We need the closed end of a 16 mm air cylinder, removable so that a repair crew can change seals.

All distances run outwards from the face on which the piston's cushion lands. The bore is 16 H7 up to 3.7 mm, then opens in a cone, 20° to the axis, to 17 mm at 5.1 mm. A 17 x 1 circlip has its inner side at 6.0 mm, and the housing ends at 10 mm; stay inside it. An air groove in the bore wall reaches 0.6 mm past the landing face. The seal is an O-ring of 13.5 x 1.5 mm. The cushion is 14.5 mm in diameter.

Pressure goes up to 10 bar, and the piston's knock adds about 1 kN outwards. With no pressure, the cap must not wander into the bore. Yearly quantity: 2,000.

The cap is round throughout, so it is turned from 6061-T6 bar and anodised.

It is 6 mm long from landing face to circlip. A 16.9 mm flange takes the outward load, 201 N of pressure plus the knock, to the circlip. Behind the flange a cone matches the housing's and stops the cap inwards. Cone and circlip leave 0.2 mm of end play, so the circlip always snaps in.

The spigot is 15.93 mm. Its O-ring groove is 13.6 mm in diameter and 2 mm wide, which leaves 1.2 mm for a 1.5 mm cord, a squeeze of 20 %. The groove ends at 3.4 mm, still inside the parallel bore.

The inner end is stepped down to 14.5 mm for 0.5 mm, so the spigot's edge stays clear of nearly all the air groove while the cushion has its full landing. A 6.4 mm boss stands 2 mm out at the back, below the housing's end.

CAD program (CadQuery, mm):

```python
"""Rear cap."""

import math
import cadquery as cq

LEAD = 0.3  # lead-in of seats and spigots
SEAT_D = 17
REAR_CAP_Y = 4
REAR_STOP = 10
REAR_CAP_L = REAR_STOP - REAR_CAP_Y
SEAT_H, RAMP_ANGLE = 0.9, 20  # this far behind a cap's face the seat closes to the bore in a cone, which leads the seals in and stops the cap
RAMP_SLOPE = math.tan(math.radians(RAMP_ANGLE))
CAP_PLAY = 0.2  # end play between cone and circlip; the cones of housing and caps are gauged to 0.04 along the axis
CAP_FLANGE_D, CAP_SPIGOT_D, CAP_NOSE_D = 16.9, 15.93, 14.5
CAP_FLANGE, CAP_CONE_END = (SEAT_H - CAP_PLAY + (SEAT_D - d) / 2 / RAMP_SLOPE for d in (CAP_FLANGE_D, CAP_SPIGOT_D))
CAP_GROOVE_D = 13.6
CAP_GROOVE_W = 2
CAP_LAND = 0.9
REAR_NOSE = 0.5
BOSS_D = 6.4
BOSS_H = 2
BOSS_EDGE = 0.4


def turned(profile):
    """Revolves a half section, given as (diameter, z), about z."""
    return (
        cq.Workplane("XZ")
        .polyline([(d / 2, z) for d, z in profile])
        .close()
        .revolve(360, (0, 0), (0, 1))
    )


def cap_outside(length, nose):
    """A cap's outside from its inner face to its outer face: nose, spigot with the O-ring's gland, cone, flange."""
    flange, gland = length - CAP_FLANGE, nose + CAP_LAND
    return [(CAP_NOSE_D, 0), (CAP_NOSE_D, nose), (CAP_SPIGOT_D - 2 * LEAD, nose), (CAP_SPIGOT_D, nose + LEAD),
            (CAP_SPIGOT_D, gland), (CAP_GROOVE_D, gland), (CAP_GROOVE_D, gland + CAP_GROOVE_W), (CAP_SPIGOT_D, gland + CAP_GROOVE_W),
            (CAP_SPIGOT_D, length - CAP_CONE_END), (CAP_FLANGE_D, flange), (CAP_FLANGE_D, length)]


top = REAR_CAP_L + BOSS_H

result = turned([(0, 0), *cap_outside(REAR_CAP_L, REAR_NOSE), (BOSS_D, REAR_CAP_L), (BOSS_D, top - BOSS_EDGE), (BOSS_D - 2 * BOSS_EDGE, top), (0, top)])
```
